Two lifts in a floor sweeper, one for the roller and one for the side brushes, must raise their load yet let it ride up freely over a bump. Your part links the actuator to the load.

Datum is the centre of the eye at the end of the actuator's rod. The eye is 10 mm wide with an 8 mm hole, and the link lies against its side. From 11 mm above the datum upward, the rod is round and 16 mm thick. The load hangs on a pin, parallel to the eye's hole, that must come to rest on a seat 77 mm below the datum and be free to rise 50 mm from there. On one lift it is a bare 8 mm pin; on the other it carries a bush 11 mm across. Both pins offer 10.2 mm between a 16 mm shoulder and a 12 mm clip.

If the load jams, the actuator pulls with 500 N. Gritty air. One part for both lifts, 4,000 a year.

A slotted flat link does this with one piece. I cut it by laser from 4.76 mm mild steel plate, which fits between the pin's shoulder and clip, and tap its upper hole M8 for a screw through the eye. The window is 11.3 mm wide, so the 11 mm bush slides with 0.3 mm of play and the 12 mm clip can't slip through. Its length is 61 mm: 50 of travel plus the bush. The sides are 7 mm wide and the foot is 8 mm high. The eye pulls 7.4 mm off the plate's middle. Even if the sides took that whole moment, they would see 500 × 7.4 / (2 × 7 × 4.76² / 6) = 70 MPa, plus 7.5 of pull. The foot, as a beam over 18.3 mm, sees 500 × 18.3 / 4 / (4.76 × 8² / 6) = 45 MPa. I choose zinc over powder, because a thick coat would eat the play in the window and rub off.

The link's top edge lies 10 mm above the datum, which leaves a gap of 1 mm to the rod and 6 mm of steel over the hole. The rod begins at 11 mm and stands 3 mm proud of the eye's side: with the top edge there too, a link cut slightly long would not lie flat on the eye.

CAD program (CadQuery, mm):

```python
"""Stirrup. It hangs toward -y from the actuator's eye. z = 0 is its face against the eye, whose centre is at (0, 0, -5)."""

import cadquery as cq

PLATE = 4.76
RAM_STROKE = 50
STIRRUP_WINDOW = (11.3, RAM_STROKE + 11)
STIRRUP_HEAD = 16
STIRRUP_FOOT = STIRRUP_WINDOW[1] + STIRRUP_HEAD      # below the actuator's eye

wide, long = STIRRUP_WINDOW

link = (
    cq.Workplane("XY")
    .center(0, (2 - STIRRUP_FOOT) / 2)
    .rect(wide + 14, STIRRUP_FOOT + 18)      # its top edge ends 1 short of the rod
    .extrude(PLATE)
    .edges("|Z")
    .fillet(9)
)

window = (
    cq.Workplane("XY", origin=(0, -STIRRUP_HEAD - long / 2, -1))
    .rect(wide, long)
    .extrude(7)
    .edges("|Z")
    .fillet(3)
)

eye = cq.Workplane("XY", origin=(0, 0, -1)).circle(8 / 2).extrude(7)

result = link.cut(window).cut(eye)
```
